This is the upper half of a toy quadcopter's body, 100,000 a year. Measure from ground level at the craft's centre, nose toward −y. It meets the lower half at z 14 and roofs four arm hinges at (±47.0, ±59.3). Each hinge is a hollow 6 mm post, bored 3.8 mm and ending at z 13.7, with a screw from below that clamps at z 8.5. The arm's ring turns on the post with its top at z 13.8, and lift presses it up with 0.5 N at 42 mm.

Further screws clamp at (±24.8, −34.5, 19) and (±22.2, 25.5, 14). A battery 33 mm wide, top at z 13.8, slides in from the tail and latches up inside the tail wall at y 64.5. A power switch has its stem at (0, −47.8), top at z 16.8, travel 0.25 mm. A snap-in roof panel fills y −32.2 to 47.8, with hooks that catch at z 23 in front and 20 behind. A separate nose cover and two brows on the lower half fill the front above z 14, back to y −75.7 in the middle and −59 at the shoulders. A barometer on the board below breathes through a foam pad 6 mm square, which sticks to this shell at (7, −54.3) with its top at z 17.8.

Everything this shell has to reach lies below it, so I hang it all from the roof along one draw direction. It is then an ABS moulding without slides, with 1.0 mm walls and 1.1 mm over the hinges.

At each hinge a 3.7 mm boss runs down inside the post to z 8.5 and takes the screw. The boss also locates the post sideways. Around it, a ring 8.5 mm across ends at z 13.8 and gives the arm a flat face to bear on.

The power button is part of the roof: a 9.8 mm key on a neck 4.4 mm wide, thinned to 0.9 mm so that it bends. Its plunger stops 0.25 mm above the switch, so the switch is never held down.

Two rails at x ±14 end at z 14.0, which leaves the battery 0.2 mm to slide. Cross ribs tie them to the side walls, and the tail wall catches the latch. Walls at both ends of the panel's opening stop at z 23 and 20, and their lower edges are the catches.

The part in build123d (millimetres):

```python
"""Top shell."""

import functools
import math
from build123d import *

ROTOR_X, ROTOR_Y = 81, 84
ARM_ANGLE = 36  # from the cross axis
ARM_LENGTH = 42  # fold axis to rotor axis
PIVOT_X = ROTOR_X - ARM_LENGTH * math.cos(math.radians(ARM_ANGLE))
PIVOT_Y = ROTOR_Y - ARM_LENGTH * math.sin(math.radians(ARM_ANGLE))
CORNERS = [("front left", 1, -1, "A", -120), ("front right", -1, -1, "B", -45), ("rear left", 1, 1, "B", -49), ("rear right", -1, 1, "A", -128)]
WALL = 1.0
ROOF_WALL = 1.0
DECK_WALL = 1.1
RIB = 0.9
DRAFT, RIB_DRAFT = math.tan(math.radians(1)), math.tan(math.radians(0.6))
SEAM = 0.4
PILOT_D = 1.35
BOSS_D = 3.7
LEAD_IN = 0.3
PARTING = 14
LEAN_TOP = 34
HIP_TOP = 23
PLAN = [(12.5, -84.8, 4), (28.7, -71, 8), (31.3, -54, 40), (32.6, -33, 14), (22.6, -20.5, 6), (21.2, 47.8, 8), (21.5, 61.5, 3)]
PLAN_ABOVE = [(12.2, -84, 3.5), (28, -70.6, 7.5), (28.6, -54, 40), (28.2, -32, 12), (21.8, -21.5, 6), (19.4, 47.8, 8), (12.6, 58.7, 3)]
HIPS = [(28.1, 19.2, 6), (26.5, 57.5, 8), (9, 65.5, 8)]
FLANK_X = (18.5, 23, 28, 34)
CREASE_BLEND, ROOF_EDGE_R = 1.5, 1.3
ROOF = [
    (-90, 19.8, 11.0, 19.3, 0.18, 17.3, 16.2, 14.9, 12.0),
    (-76, 25.5, 12.3, 24.9, 0.24, 22.4, 21.6, 20.4, 16.8),
    (-62, 29.2, 13.0, 28.5, 0.28, 25.6, 25.0, 23.8, 19.0),
    (-48, 31.2, 13.4, 30.5, 0.26, 28.0, 27.3, 25.8, 20.5),
    (-34, 32.0, 13.9, 31.4, 0.20, 29.8, 28.4, 26.2, 21.0),
    (-20, 32.0, 14.0, 31.5, 0.20, 30.3, 28.6, 26.3, 22.0),
    (-6, 31.7, 14.1, 31.3, 0.24, 29.9, 28.2, 26.0, 23.0),
    (8, 31.2, 14.1, 30.8, 0.30, 29.2, 27.4, 25.3, 22.6),
    (22, 30.6, 14.1, 30.2, 0.32, 28.5, 26.6, 24.4, 21.7),
    (36, 30.0, 14.1, 29.6, 0.34, 27.8, 25.7, 23.4, 20.7),
    (50, 29.3, 14.1, 28.9, 0.36, 27.0, 24.8, 22.4, 19.5),
    (64, 28.1, 14.0, 27.7, 0.38, 25.7, 23.4, 20.9, 17.9),
]
PANEL_FRONT, PANEL_REAR = -32.2, 47.8
PANEL = [(13, PANEL_FRONT, 6), (18.3, -30, 1), (20.3, -18.8, 1), (26, -18.8, 0), (26, PANEL_REAR, 0)]
PANEL_SILL, PANEL_FALL = 26.5, 2.1  # height of its side seam at y = 0, and the seam's slope in degrees
HOOK_CATCH = {PANEL_FRONT: 23, PANEL_REAR: 20}  # height of the catch at each end
NOSE = [(36, -92, 0), (36, -69, 0), (26.5, -59, 5), (18.6, -59, 5.5), (13, -75.7, 1.5)]
TAIL_KNOB_AT, TAIL_KNOB_R = (0, 61, 25.3), 4
BUTTON_Y, BUTTON_D, BUTTON_NECK, BUTTON_ROOT, BUTTON_SLOT = -47.8, 9.8, 4.4, -39.6, 0.6
SHELL_SCREWS = [(24.8, -34.5, 19, 26.2), (22.2, 25.5, 14, 21.7)]
BAY_RIBS_Y, BAY_RAIL_X, BAY_RAIL_TOP = (4, 14), 14, 17  # the rails guide the pack's top from the mouth on
ROOT_HALF, ROOT_TOP, ROOT_BEVEL = 9.7, 17, 1.5
ROOT = [(-34, -ROOT_HALF, 0), (5.4, -ROOT_HALF, 0), (8.8, -3.7, 0), (8.8, 3.7, 0), (5.4, ROOT_HALF, 0), (-34, ROOT_HALF, 0)]
POST_D = 6
POST_SEAT = 8.5
NECK_TOP = 13.8
LATCH_END = 69
BOARD_Y = -42
BOARD_Z = 11
BOARD_T = 0.8
BOARD_TOP = BOARD_Z + BOARD_T
BAROMETER_AT = (7, -12.3)
SWITCH_HEIGHT = 5
PLUNGER_D, PLUNGER_Y, PLUNGER_GAP = 2.4, BUTTON_Y - 0.8, 0.25
BAROMETER_FOAM = (6, 6, 6)
FOAM_POST_W, FOAM_POST_Z = 5, BOARD_TOP + BAROMETER_FOAM[2]
UP = (Align.CENTER, Align.CENTER, Align.MIN)


def mirrored(half):
    return [*half, *[(-x, y, r) for x, y, r in reversed(half)]]


def either_side(*places):
    return [(side * x, *rest) for x, *rest in places for side in (1, -1)]


def outline(corners, z=0.0, inset=0.0):
    """The closed outline through corners (x, y, radius), anticlockwise, moved inward by inset."""
    ends = []
    for k, (x, y, radius) in enumerate(corners):
        here = Vector(x, y, z)
        before, after = (Vector(*corners[(k + step) % len(corners)][:2], z) for step in (-1, 1))
        a, b = (here - before).normalized(), (after - here).normalized()
        turn = math.atan2(a.cross(b).Z, a.dot(b))
        inward = Vector(-a.Y - b.Y, a.X + b.X).normalized()
        here += inward * (inset / math.cos(turn / 2))
        r = max(radius - math.copysign(1, turn) * inset, 0.2) if radius else 0
        reach, bulge = r * math.tan(abs(turn) / 2), math.copysign(r / math.cos(turn / 2) - r, turn)
        ends.append((here - a * reach, here + inward * bulge, here + b * reach, r))
    edges = []
    for (start, middle, end, r), following in zip(ends, ends[1:] + ends[:1]):
        if r:
            edges.append(Edge.make_three_point_arc(start, middle, end))
        edges.append(Edge.make_line(end, following[0]))
    return Wire(edges)


def stack(corners, *levels):
    """A solid through one outline at levels of (height, inset): walls with their draft and bevels."""
    return Solid.make_loft([outline(corners, z, inset) for z, inset in levels], ruled=True)


def rectangle(x0, y0, x1, y1, radius=0):
    (x0, x1), (y0, y1) = sorted((x0, x1)), sorted((y0, y1))
    return [(x0, y0, radius), (x1, y0, radius), (x1, y1, radius), (x0, y1, radius)]


def block(x0, y0, x1, y1, z0, z1):
    return Solid.make_box(abs(x1 - x0), abs(y1 - y0), abs(z1 - z0), Plane((min(x0, x1), min(y0, y1), min(z0, z1))))


def rib(x0, y0, x1, y1, root, tip):
    """A rib or notch that has this size at its tip and grows toward its root."""
    return stack(rectangle(x0, y0, x1, y1), *sorted([(tip, 0), (root, -RIB_DRAFT * abs(tip - root))]))


def turned(*profile):
    """A solid of revolution about z through (radius, z), closed on the axis."""
    points = [(0, profile[0][1]), *profile, (0, profile[-1][1])]
    points = [p for k, p in enumerate(points) if k == 0 or p != points[k - 1]]
    return Solid.revolve(Face(Wire.make_polygon([(r, 0, z) for r, z in points])), 360, Axis.Z)


def boss(d, root, tip):
    """A boss or bore that has this diameter at its tip and grows toward its root."""
    return turned((d / 2 + RIB_DRAFT * abs(tip - root), root), (d / 2, tip))


def seat(mouth, end, d, taper=0.0):
    """A blind hole with a lead-in at its mouth."""
    step = math.copysign(LEAD_IN, end - mouth)
    return turned((d / 2 + LEAD_IN * 0.7, mouth), (d / 2, mouth + step), (d / 2 - taper * abs(end - mouth), end))


def pilot(mouth, end):
    """The hole that a tapping screw forms its thread in."""
    return seat(mouth, end, PILOT_D + 0.06, RIB_DRAFT)


def across(profile, x0, x1):
    """A profile of (y, z) drawn out along x."""
    return Solid.extrude(Face(Wire.make_polygon([(x0, y, z) for y, z in profile])), (x1 - x0, 0, 0))


def arm_place(sx, sy):
    return Location((sx * PIVOT_X, sy * PIVOT_Y, 0), (0, 0, 90 * sy * (1 - sx) + sx * sy * ARM_ANGLE))


ARMS = [arm_place(sx, sy) for _, sx, sy, *_ in CORNERS]


@functools.cache
def roof(depth=0.0):
    """All that lies under the fuselage's top surface, or under a surface that much deeper."""
    sections = []
    for k, (y, crown, crease_x, crease_z, slope, *flank) in enumerate(ROOF):
        a, b = ROOF[max(k - 1, 0)], ROOF[min(k + 1, len(ROOF) - 1)]
        fall = (b[1] - a[1]) / (b[0] - a[0])
        xs, zs = (crease_x, crease_x + CREASE_BLEND, *FLANK_X), (crease_z, crease_z - slope * CREASE_BLEND, *flank)
        slopes = [slope, *[(zs[i - 1] - zs[min(i + 1, 5)]) / (xs[min(i + 1, 5)] - xs[i - 1]) for i in range(1, 6)]]
        zs = [z - depth * math.hypot(1, s, fall) for z, s in zip(zs, slopes)]
        middle = Vector(0, y, 2 * (crown - depth * math.hypot(1, fall)) - zs[0])
        edges = [Edge.make_bezier((-crease_x, y, zs[0]), middle, (crease_x, y, zs[0]))]
        for side in (1, -1):
            points = [Vector(side * x, y, z) for x, z in zip(xs, zs)]
            edges.append(Edge.make_spline(points, [(points[0] - middle) / 14, Vector(side, 0, -slopes[-1] * 1.2)], parameters=[0, 1.5, 5, 9.5, 14.5, 20.5], scale=False))
            edges.append(Edge.make_line((side * xs[-1], y, zs[-1]), (side * xs[-1], y, 0)))
        sections.append(Wire([*edges, Edge.make_line((-xs[-1], y, 0), (xs[-1], y, 0))]))
    return Solid.make_loft(sections)


@functools.cache
def canopy(wall=0.0, roof_wall=0.0):
    """Head and spine above the parting; with walls, the room inside them."""
    sides = Solid.make_loft([outline(mirrored(PLAN), PARTING, wall), outline(mirrored(PLAN_ABOVE), LEAN_TOP, wall * 1.08)], ruled=True)
    body = (sides & roof(roof_wall)).solid()
    if wall:
        return body
    top = [edge for face in body.faces() if face.normal_at().Z > 0.6 for edge in face.edges()]
    return body.fillet(ROOF_EDGE_R, [edge for edge in top if sum(edge.is_same(other) for other in top) == 1])


@functools.cache
def upper_body(wall=0.0):
    """Canopy, hips and the four root covers; with a wall, the room inside them."""
    rise, deck = HIP_TOP - PARTING, wall * DECK_WALL / ROOF_WALL
    hips = stack(mirrored(HIPS), (PARTING, wall), (HIP_TOP - 0.8 - wall * 0.6, wall + rise * DRAFT * 2), (HIP_TOP - deck, wall * 0.6 + 1))
    knee = ROOT_TOP - ROOT_BEVEL - wall * 0.4
    cover = stack(ROOT, (PARTING, wall), (knee, wall + 0.05), (ROOT_TOP - deck, ROOT_BEVEL + wall * 0.4))
    with BuildPart() as body:
        add([canopy(wall, wall), hips])
        with Locations(*ARMS):
            add(cover)
        with Locations(TAIL_KNOB_AT):
            Sphere(TAIL_KNOB_R - wall, arc_size1=0, align=UP)
            add(turned((TAIL_KNOB_R - wall + 0.08, -4.5), (TAIL_KNOB_R - wall, 0)))
    return body.part


def panel_room(inset=0.0):
    """What the top panel takes of the fuselage."""
    above = block(-40, -60, 40, 70, 0, 20).moved(Location((0, 0, PANEL_SILL), (-PANEL_FALL, 0, 0)))
    return (stack(mirrored(PANEL), (20, inset), (40, inset)) & above).solid()


def nose_room(inset=0.0, lean=0.0):
    """What the nose cover and the brows take of the fuselage; lean is the draft of its edge."""
    return stack(mirrored(NOSE), (PARTING, inset), (LEAN_TOP, inset + lean * (LEAN_TOP - PARTING)))


def screw_bosses(screw, root):
    return [boss(BOSS_D, root, height).moved(Location((x, y))) for x, y, height, _ in either_side(screw)]


def screw_pilots(*screws):
    return [pilot(height, end).moved(Location((x, y))) for x, y, height, end in either_side(*screws)]


def button_slot():
    """The slot round the power button's tongue."""
    with BuildPart() as slot:
        with BuildSketch(Plane.XY.offset(26)):
            for grow, mode in ((2 * BUTTON_SLOT, Mode.ADD), (0, Mode.SUBTRACT)):
                with Locations((0, BUTTON_Y)):
                    Circle((BUTTON_D + grow) / 2, mode=mode)
                    Rectangle(BUTTON_NECK + grow, BUTTON_ROOT - BUTTON_Y, align=(Align.CENTER, Align.MIN), mode=mode)
        extrude(amount=10)
    return slot.part


def bay_rail_scallops():
    """What is left out of the pack's rails between their ties."""
    ties = (*BAY_RIBS_Y, PANEL_REAR)
    gaps = [(a + ROOF_WALL + 0.2, b - 0.2) for a, b in zip(ties, ties[1:])]
    return [across([(a, LEAN_TOP), (a + 1, BAY_RAIL_TOP), (b - 1, BAY_RAIL_TOP), (b, LEAN_TOP)], side * (BAY_RAIL_X - 1.5), side * (BAY_RAIL_X + RIB + 1.5)) for a, b in gaps for side in (1, -1)]


high = LEAN_TOP + 2
with BuildPart() as hanging:  # bosses and ribs under the roof
    add(screw_bosses(SHELL_SCREWS[0], high))
    with Locations((0, PLUNGER_Y)):
        add(boss(PLUNGER_D, high, BOARD_TOP + SWITCH_HEIGHT + PLUNGER_GAP))
    with Locations((BAROMETER_AT[0], BOARD_Y + BAROMETER_AT[1])), PolarLocations(0, 2, 0, 180):  # carries the barometer's foam
        add(rib(-FOAM_POST_W / 2, -RIB / 2, FOAM_POST_W / 2, RIB / 2, high, FOAM_POST_Z))
    for y, way in ((PANEL_FRONT, -1), (PANEL_REAR, 1)):
        add(rib(-11, y + way * 0.15, 11, y + way * (0.15 + ROOF_WALL), high, HOOK_CATCH[y]))
    add(roof(ROOF_WALL / 2), mode=Mode.INTERSECT)
with BuildPart() as bay_ribs:  # hold the battery down and tie its rails to the walls
    for side in (1, -1):
        add([rib(side * BAY_RAIL_X, y, side * 24, y + ROOF_WALL, high, PARTING) for y in BAY_RIBS_Y])
        add(rib(side * BAY_RAIL_X, BAY_RIBS_Y[0], side * (BAY_RAIL_X + RIB), LATCH_END, high, PARTING))
    add(bay_rail_scallops(), mode=Mode.SUBTRACT)
    add(upper_body(ROOF_WALL / 2), mode=Mode.INTERSECT)
with BuildPart() as symbol:
    with BuildSketch(Plane.XY.offset(28)):
        with Locations((0, BUTTON_Y)):
            Circle(2.9)
            Circle(2.1, mode=Mode.SUBTRACT)
            Rectangle(2.6, 4, align=(Align.CENTER, Align.MIN), mode=Mode.SUBTRACT)
            Rectangle(0.8, 3.7, align=(Align.CENTER, Align.MIN))
    extrude(amount=6)
    add(roof(0.18), mode=Mode.SUBTRACT)
with BuildPart() as shell:
    add(upper_body())
    add(upper_body(ROOF_WALL), mode=Mode.SUBTRACT)
    add([hanging.part, bay_ribs.part])
    add([panel_room(), nose_room(-SEAM / 4, -RIB_DRAFT), button_slot(), symbol.part], mode=Mode.SUBTRACT)
    half = (BUTTON_NECK + BUTTON_SLOT) / 2
    add(roof(RIB) & block(-half, BUTTON_Y + BUTTON_D / 2 - 1, half, BUTTON_ROOT, PANEL_SILL, high), mode=Mode.SUBTRACT)  # thins the button's neck
    under = ROOT_TOP - WALL / 2
    with Locations(*ARMS):
        add(turned((POST_D / 2 + DECK_WALL + 0.2, under), (POST_D / 2 + DECK_WALL + 0.15, NECK_TOP)))
        add(turned((POST_D / 2 + 0.1, ROOT_TOP - DECK_WALL), (POST_D / 2 + 0.15, NECK_TOP)), mode=Mode.SUBTRACT)
        add(boss(BOSS_D, under, POST_SEAT))
        add(pilot(POST_SEAT, ROOT_TOP - DECK_WALL), mode=Mode.SUBTRACT)
    add(screw_bosses(SHELL_SCREWS[1], HIP_TOP - WALL / 2))
    add(screw_pilots(*SHELL_SCREWS), mode=Mode.SUBTRACT)

result = shell.part
```
